This shaft drives one rear wheel of a small electric shuttle and also carries it.

Datum: the cart's middle. Positions are outward along the axle.

- Differential gear: involute splined hole, module 1, 22 teeth, 12 to 30 mm.
- Oil seal: 25 mm lip, between 59 and 66 mm.
- Bearing: 35 x 62 x 14 mm, 546 to 560 mm. Seal and bearing go on over the shaft's ends.
- Wheel hub: bears on the bearing at 560 mm and ends at 625 mm. Its hole is plain, 35 mm, up to 584 mm and then splined, module 1 with 32 teeth. It must be held without end play.
- Both splined holes: pressure angle 20 degrees, profile shift 0.46 mm, tooth spaces 1.746 mm wide at the pitch circle.
- On the hub's end: a washer 40 mm across and 5 mm thick, under an M16 lock nut that alone would slip into the hub's hole.
- The surrounding tube has a 58 mm bore.
- Wheel at 575 mm, tyre radius 254 mm.
- Peak torque 370 N m. Worst corner: 4 kN down and 2 kN sideways at the tyre.
- 200 a year.

Sideways force at the tyre governs the outer end: 2 kN x 254 mm - 4 kN x 22 mm = 420 N m at the bearing, or 100 MPa in its 35 mm seat. Torque governs the inner end, where the 20 mm neck beside the spline sees 235 MPa of shear. I use 42CrMo4, bought quenched and tempered, and harden it by induction up to the thread.

The spline tips measure 24.8 and 34.8 mm, so the bearing passes over them, and they stretch the seal's lip no wider than its seat does. That lip is only about 24 mm wide when free, though, and a square end on the inner spline or a square edge on the seat would cut it. So both have a smooth lead-in at 20 degrees that starts from 22 mm diameter: one over the spline's first 3.8 mm, the other from 42 to 46.1 mm. The first takes 7 % of the spline's bearing area, which leaves 43 MPa on its flanks at peak torque if all teeth share it. Beside each spline a neck just below its root, 20 or 30 mm, gives the hob 11 mm to run out.

Between the seats the bar is 40 mm thick, and its end is the bearing's shoulder. An M16 thread at the tip lets one nut clamp hub and bearing ring against it. The bar is turned at both ends, hobbed, brushed free of burrs, hardened, and then ground on its seats.

The model, in CadQuery:

```python
"""Half shaft. z is the distance from the cart's middle."""

import cadquery as cq
from math import acos, cos, pi, radians, sin, tan

REAR_HUB_X = 560
HUB_END_X = 625
WHEEL_BEARING = (35, 62, 14)
SHAFT_PRESS = 0.012
AXLE_END = [(16, -0.5), (16, 24.5), (13, 26), (0, 26)]  # M16, from the washer's seat
HALF_SHAFT_X = 12
HALF_SHAFT_D = 40
HOB_ROOM = 11
GEAR_SPLINE = (1, 22, HALF_SHAFT_X, 31)
HUB_SPLINE = (1, 32, 588, 623)
SPLINE_SHIFT = 0.4
SPLINE_NECKS = (20, 30)
LIP_CONE = (22, 20)  # the lead-ins that open the seal's lip: small diameter, angle
BACKLASH = 0.16


def cosd(angle):
    return cos(radians(angle))


def tand(angle):
    return tan(radians(angle))


def revolved(points):
    """A round piece about z, from the (diameter, z) points of its half section."""
    return cq.Workplane("XZ").polyline([(d / 2, z) for d, z in points]).close().revolve(360, (0, 0, 0), (0, 1, 0))


def raised(points, z):
    return [(d, h + z) for d, h in points]


def gear_section(module, teeth, z, shift=0):
    """Involute teeth of 20 degrees; one points along x."""
    pitch = module * teeth / 2
    base, tip, root = pitch * cosd(20), pitch + module * (1 + shift), pitch - module * (1.25 - shift)
    involute = lambda r: tan(acos(min(base / r, 1))) - acos(min(base / r, 1))
    half = lambda r: (module * (pi / 2 + 2 * shift * tand(20)) - BACKLASH) / (2 * pitch) + involute(pitch) - involute(r)
    start = max(base, root)
    radii = [start + (tip - start) * (k / 5) ** 1.5 for k in range(6)]
    polar = lambda r, a: (r * cos(a), r * sin(a))
    section = cq.Workplane("XY", origin=(0, 0, z))
    for k in range(teeth):
        a, b = 2 * pi * k / teeth, 2 * pi * (k + 1) / teeth
        rising, falling = ([polar(r, a + s * half(r)) for r in radii] for s in (-1, 1))
        heel, toe = polar(root, a + half(start)), polar(root, b - half(start))
        section = section.spline(rising).threePointArc(polar(tip, a), falling[-1]).spline(falling[::-1])
        if start > root:
            section = section.lineTo(*heel)
        section = section.threePointArc(polar(root, (a + b) / 2), toe)
        if start > root:
            section = section.lineTo(*polar(start, b - half(start)))
    return section.close()


def teeth_on(gear, shift=0):
    module, teeth, start, end = gear
    return gear_section(module, teeth, start, shift).extrude(end - start)


def lip_cone(d):
    """The length of a lead-in that opens the seal's lip to d."""
    return (d - LIP_CONE[0]) / 2 / tand(LIP_CONE[1])


HALF_SHAFT_SEATS = [
    (25, GEAR_SPLINE[3] + HOB_ROOM + lip_cone(25), 76),
    (WHEEL_BEARING[0] + SHAFT_PRESS, REAR_HUB_X - WHEEL_BEARING[2], HUB_SPLINE[2] - HOB_ROOM),
]  # seal; bearing and hub

(seal, seat), (inner, outer) = ([(d, a), (d, b)] for d, a, b in HALF_SHAFT_SEATS), SPLINE_NECKS
shaft = revolved([
    (0, HALF_SHAFT_X),
    (inner, HALF_SHAFT_X),
    (inner, GEAR_SPLINE[3] + HOB_ROOM),
    (LIP_CONE[0], GEAR_SPLINE[3] + HOB_ROOM),
    *seal,
    (HALF_SHAFT_D, 96),
    (HALF_SHAFT_D, seat[0][1]),
    *seat,
    (outer, seat[1][1]),
    *raised([(outer, -0.5), *AXLE_END], HUB_END_X),
])
for spline in (GEAR_SPLINE, HUB_SPLINE):
    shaft = shaft.union(teeth_on(spline, SPLINE_SHIFT))
# lead-in on the inner spline's end
shaft = shaft.cut(revolved([
    *[(d, HALF_SHAFT_X + lip_cone(d)) for d in (inner, HALF_SHAFT_D)],
    (HALF_SHAFT_D, HALF_SHAFT_X + lip_cone(inner)),
]))

result = shaft
```
